A domed cover closes the round opening behind a robot's shoulder motor. Something must keep dust and paint mist out of the joint between cover and casting. All diameters share one axis.

- Casting: opening Ø89.4 mm, with a flat recess round it, Ø100 mm and 1.0 mm deep.
- Cover: flat flange of Ø116 mm with an opening of Ø86 mm. It must come down on the casting's metal outside the recess.
- Four M4 screws on a Ø106 mm circle pull the cover down. They can't give much force.
- There is no pressure difference and no movement.
- The cover is opened for service and closed again.
- Yearly need: 300.

With four small screws and no pressure, a soft seal is right. Closed-cell foam doesn't soak up mist and closes under little force.

The recess is 1.0 mm deep, so the sheet is 1.5 mm thick: when the cover meets metal, the foam is squeezed by a third, whoever tightens the screws. The outside is Ø99.5 mm, which leaves 0.25 mm all round to drop it in. The hole is Ø90 mm, so the edge stays 0.3 mm back from the casting's opening.

That makes a ring 4.75 mm wide. The screw holes begin outside the recess, so the ring needs none. It is cut flat from sheet.

CAD program (CadQuery, mm):

```python
"""Shoulder gasket."""

import cadquery as cq

GASKET = 1.5
J2_DRUM = (83, 60, 45)  # radii: at the reducer, at the cover, of the opening
SHOULDER_SEAT = 100  # of its gasket

result = (
    cq.Workplane("XY")
    .circle((SHOULDER_SEAT - 0.5) / 2)
    .circle(J2_DRUM[2])
    .extrude(GASKET)
)
```
